Somebody in wet gloves lifts the lid off a drone's battery case several times a day. Give them something to hold.

The lid's top is flat where the part sits. Two M5 screws come up through it from inside, on the lid's centreline. With the rear screw as the datum, the front one is 176 mm forward. Each screw stands about 8 mm proud of the lid. A stiffening plate inside the lid spreads the load.

The lid weighs about 1 kg, but people will tug at it with the latches still shut, so allow for 150 N upward at mid-length. The aircraft itself is never lifted here. It is outdoors all year, in sun and rain. 60 a year are wanted.

Sixty a year of one comfortable, rounded shape suits powder printing in PA12, which needs no tool and leaves the grip free of parting lines. It is painted, which also shields the nylon from the sun.

The part is a low bridge with a foot over each screw. The grip is 26 mm wide and 11 mm thick. The height below it is 38 mm, for gloved fingers: a large finger is some 20 mm thick and a work glove adds 2 to 3 mm on each side, which makes 24 to 26 mm. That leaves at least 12 mm to move in, where a gap of 24 mm would leave none. The whole is 49 mm high. Its ends slope down to the lid so that straps and sleeves don't catch, and the edges are rounded to 3 mm.

Taken as a simple beam between the screws, 150 N at mid-length gives 150 x 0.176 / 4 = 6.6 N m. On 26 x 11² / 6 = 524 mm³ that is 13 MPa, before the rounding of the edges.

Each foot has a 6 mm hole, 10.5 mm deep, for a heat-set M5 insert, because threads cut in nylon would wear.

The model, in OpenSCAD:

```openscad
// Handle. y runs forward and is 0 at 50 mm in front of the rear screw; z is up from the lid's top.

$fn = 96;
eps = 0.01;

HANDLE_Y = [-50, 126];  // the handle lifts the lid; the craft is carried by its arms
HANDLE_W = 26;
HANDLE_H = 49;

back = HANDLE_Y[0];
front = HANDLE_Y[1];
bend_r = 14;
edge_r = 3;
edge_step = 7.5;  // degrees per facet of the rounded edges

// The slopes run on below the lid's top, so that the edges stay round down to z = 0.
function run_on(foot, top) = 2 * foot - top;

function edge_x(t) = HANDLE_W / 2 - edge_r + edge_r * sin(t);
function edge_inset(t) = edge_r * (1 - cos(t));

module outline(foot_back, top_back, top_front, foot_front, grow = 0) {
    offset(r = bend_r + grow)
        offset(delta = -bend_r)
            polygon([run_on(foot_back, top_back), top_back,
                     top_front, run_on(foot_front, top_front)]);
}

module outer(grow = 0) {
    outline([back - 46, 0], [back + 48, HANDLE_H],
            [front - 12, HANDLE_H], [front + 20, 0], grow);
}

module inner(grow = 0) {
    outline([back + 22, 0], [back + 60, HANDLE_H - 11],
            [front - 32, HANDLE_H - 11], [front - 16, 0], grow);
}

module body() {
    rotate([90, 0, 90])
        hull()
            for (side = [0, 1], t = [0 : edge_step : 90])
                mirror([0, 0, side])
                    translate([0, 0, edge_x(t) - eps])
                        linear_extrude(eps) outer(-edge_inset(t));
}

// The opening for the hand widens towards both sides.
module opening() {
    rotate([90, 0, 90]) {
        linear_extrude(2 * (edge_x(0) + eps), center = true) inner();
        for (side = [0, 1], t = [0 : edge_step : 90 - edge_step])
            mirror([0, 0, side])
                hull()
                    for (u = [t, t + edge_step])
                        translate([0, 0, edge_x(u)])
                            linear_extrude(eps) inner(edge_inset(u));
    }
}

module drill(d, depth) {
    translate([0, 0, -eps]) cylinder(d = d, h = depth + eps);
}

difference() {
    intersection() {
        body();
        translate([-HANDLE_W, back - 50, 0])
            cube([2 * HANDLE_W, front - back + 100, HANDLE_H + 1]);
    }
    opening();
    for (y = HANDLE_Y)
        translate([0, y, 0]) drill(6, 10.5);
}
```
